The deck closes a racing quadcopter's body and carries its battery. Datum: craft centre, nose toward -x, in mm.

- It rests on eight columns with M3 threads at (-73, ±15.5), (±37.5, ±10.5) and (91.5, ±10).
- A 350 g battery lies over the middle, held by a 20 wide strap round battery and deck. Hard turns multiply its weight by 8. Screw heads must not dig into it; a 1 thick rubber pad, stuck to the deck and clear of the heads, lies between.
- The battery's plug, 16 x 8, passes down behind x = 40; its lead must not chafe.
- Two upright 2.5 thick sheets stand below at y = ±10.85. Keys on their top edges, 1 high, run from x = -75 to -67.5 and -46 to -42.5; hold them upright. Between the keys, from x = -65 to -47.5, the edges sink 2.5 below the deck and leave room for cable ties. From x = -82.3 forward the sheets rise in front of the deck.
- A 150 g action camera is tied on above the nose with 2.5 wide cable ties.
- An antenna socket needs an 8 hole at x = 78.5.
- Stay 5 clear of 178 diameter propeller discs centred at (±96.5, ±111.5).
- 3,000 a year, outdoors, as light as possible.

Battery load governs. At eight times its weight it brings 28 N to a 75 mm span: 28 x 75 / 4 = 525 N mm. The lattice of windows keeps at least 12 mm of rib across the deck. In 2.5 mm carbon plate that gives 525 / 12.5 = 42 MPa, so the windows are safe to cut.

The deck is 28 mm wide for most of the battery's length, and swells at the columns. Near the nose it comes closest to the propellers, at 5.5 mm. Screw holes are countersunk, so heads stand only about 0.2 mm proud, well below the top of the 1 mm battery pad.

Blind grooves 1.2 mm deep and 2.65 mm wide take the sheets' keys and leave 1.3 mm of plate above.

The lead window is 29 mm long and up to 13 mm wide, chamfered on both faces. Six slanted slots near the nose take cable ties. Grooves and lower chamfers are routed first; then the sheet is turned over for countersinking and cutting out.

CAD program (FreeCAD, mm):

```python
"""Top plate."""

import math

import FreeCAD as App
import Part
from FreeCAD import Vector

PLATE_T = 2.5  # this plate, and the two upright sheets under it
EDGE = 0.3  # chamfer round the outline and the lead window, on both faces
NOSE_POST = (-73, 15.5)
ROOT_POST = (37.5, 10.5)
TAIL_POST = (91.5, 10)
M3_HOLE = 3.2
SUNK_D = 6
CAMERA_GAP = 19.2
TAB_PLAY = 0.15  # the grooves are so much wider than the upright sheets
KEYS = [(-75, -67.5), (-46, -42.5)]  # from and to in x: two keys on each sheet's upper edge stand in blind grooves under the deck
GROOVE_DEPTH = 1.2
BROW_X = -82  # the top plate's front tips
DECK_Y = 14  # half its width under the battery
DECK_WAIST = [(-6.5, DECK_Y, 6), (-4, DECK_Y + 0.8, 6), (4, DECK_Y + 0.8, 6), (6.5, DECK_Y, 6), (30.5, DECK_Y, 1.5), (33, 16.5, 2), (40.5, 17, 2), (46, 13, 3)]
TOP_HALF = [
    (-73, 0, 0), (-73, 9.5, 8), (BROW_X, 9.5, 0.5), (BROW_X, 17, 9), (-69.5, 21, 3), (-65, 15.5, 3), (-43, 15.5, 3), (-41, 17, 3), (-33.5, 16.5, 2), (-31, DECK_Y, 2),
    *DECK_WAIST, (72.5, 10, 6), (81, 15.5, 3), (95, 14, 2), (98.5, 6.5, 1), (89.5, 5.5, 2), (86, 0, 2)]
LATTICE_R, LATTICE_RIB, LATTICE_Y = 0.8, 1.5, 9.5
LATTICE_SIDE = [(6.5, LATTICE_Y, LATTICE_R), (15.5, 2.5, LATTICE_R), (24.5, LATTICE_Y, LATTICE_R)]
LATTICE_MIDDLE = [(LATTICE_RIB, LATTICE_RIB, LATTICE_R), (12, LATTICE_RIB, LATTICE_R), (LATTICE_RIB, 10, LATTICE_R)]
LATTICE_END = [(19, LATTICE_RIB, LATTICE_R), (37.5, LATTICE_RIB, LATTICE_R), (30, LATTICE_Y, LATTICE_R)]
LEAD_WINDOW_HALF = [(41, 0, 1.5), (44.5, 6.5, 1.5), (68, 4.5, 1.5), (70, 0, 1.5)]  # for the battery lead; chamfered, so that it doesn't chafe
BROW_WINDOW_HALF = [(-47, 8, 1.2), (-43.5, 8, 1.2), (-41, 0, 3)]
EYE_WINDOW = [(-71, 5.5, 0.8), (-69, 3, 2), (-64.5, 2, 1.5), (-59.5, 6.5, 0.8), (-63, 8, 2), (-69.5, 7, 2)]
GILL_AT, GILL_PITCH, GILL_SIZE, GILL_ANGLE = (-56.5, 11.5), 6.3, (3.7, 2.3), 120
ANTENNA_X, ANTENNA_D, TIE_Y, TIE_SLOT = 78.5, 8, 6.5, (4, 1.7)


def flipped(corners, x=1, y=1):
    return [(x * u, y * v, r) for u, v, r in corners]


def whole(half):
    """Both sides of an outline; a point on the centre line with no radius only marks where a straight edge crosses it."""
    return [c for c in half if c[1] or c[2]] + [c for c in flipped(half, y=-1)[::-1] if c[1]]


def both_sides(corners):
    return [corners, flipped(corners, y=-1)]


def four_ways(corners):
    return both_sides(corners) + both_sides(flipped(corners, x=-1))


def pair(x, y):
    return [(x, -y), (x, y)]


def four(x, y):
    return pair(-x, y) + pair(x, y)


def profile(corners):
    """A face with rounded corners."""
    points = [Vector(x, y, 0) for x, y, r in corners]
    arcs = []
    for i, corner in enumerate(corners):
        p, r = points[i], corner[2]
        back = (points[i - 1] - p).normalize()
        ahead = (points[(i + 1) % len(points)] - p).normalize()
        half_angle = back.getAngle(ahead) / 2
        reach = r / math.tan(half_angle)
        middle = p + (back + ahead).normalize() * (r / math.sin(half_angle) - r)
        arcs.append((p + back * reach, middle, p + ahead * reach))
    edges = []
    for i, (start, middle, end) in enumerate(arcs):
        edges.append(Part.Arc(start, middle, end).toShape())
        edges.append(Part.LineSegment(end, arcs[(i + 1) % len(arcs)][0]).toShape())
    return Part.Face(Part.Wire(edges))


def prism(corners):
    return profile(corners).extrude(Vector(0, 0, PLATE_T))


def slot(x, y, centres, width, height, angle=0):
    """A solid slot that stands on z = 0; centres is the distance between its end arcs' centres."""
    c, r = centres / 2, width / 2
    wire = Part.Wire([
        Part.LineSegment(Vector(-c, -r, 0), Vector(c, -r, 0)).toShape(),
        Part.Arc(Vector(c, -r, 0), Vector(c + r, 0, 0), Vector(c, r, 0)).toShape(),
        Part.LineSegment(Vector(c, r, 0), Vector(-c, r, 0)).toShape(),
        Part.Arc(Vector(-c, r, 0), Vector(-c - r, 0, 0), Vector(-c, -r, 0)).toShape(),
    ])
    solid = Part.Face(wire).extrude(Vector(0, 0, height))
    solid.rotate(Vector(0, 0, 0), Vector(0, 0, 1), angle)
    solid.translate(Vector(x, y, 0))
    return solid


LONG_POSTS = pair(*NOSE_POST) + pair(*TAIL_POST)
SHORT_POSTS = four(*ROOT_POST)
CAMERA_Y = (CAMERA_GAP + PLATE_T) / 2
LATTICE = four_ways(LATTICE_SIDE) + four_ways(LATTICE_MIDDLE) + both_sides(LATTICE_END)

plate = prism(whole(TOP_HALF)).cut(prism(whole(LEAD_WINDOW_HALF)))
rims = [e for e in plate.Edges if abs(e.CenterOfMass.z - PLATE_T / 2) > PLATE_T / 4]
plate = plate.makeChamfer(EDGE, rims)

windows = LATTICE + both_sides(flipped(LATTICE_END, x=-1)) + both_sides(EYE_WINDOW)
plate = plate.cut([prism(corners) for corners in windows + [whole(BROW_WINDOW_HALF)]])

openings = []
for side in (-1, 1):
    for step in (-1, 0, 1):
        openings.append(slot(GILL_AT[0] + step * GILL_PITCH, side * GILL_AT[1],
                             GILL_SIZE[0] - GILL_SIZE[1], GILL_SIZE[1], PLATE_T, side * GILL_ANGLE))
openings.append(Part.makeCylinder(ANTENNA_D / 2, PLATE_T, Vector(ANTENNA_X, 0, 0)))
for x, y in pair(ANTENNA_X, TIE_Y):
    openings.append(slot(x, y, TIE_SLOT[0] - TIE_SLOT[1], TIE_SLOT[1], PLATE_T))
plate = plate.cut(openings)

sink_depth = (SUNK_D - M3_HOLE) / 2  # 90 degree countersink
holes = []
for x, y in LONG_POSTS + SHORT_POSTS:
    holes.append(Part.makeCylinder(M3_HOLE / 2, PLATE_T - sink_depth, Vector(x, y, 0)))
    holes.append(Part.makeCone(M3_HOLE / 2, SUNK_D / 2, sink_depth, Vector(x, y, PLATE_T - sink_depth)))
plate = plate.cut(holes)

# Grooves in the underside hold the two sheets upright and in line
grooves = []
for start, end in KEYS:
    for x, y in pair((start + end) / 2, CAMERA_Y):
        grooves.append(slot(x, y, end - start, PLATE_T + TAB_PLAY, GROOVE_DEPTH))
plate = plate.cut(grooves)

result = plate
Part.show(result)
```
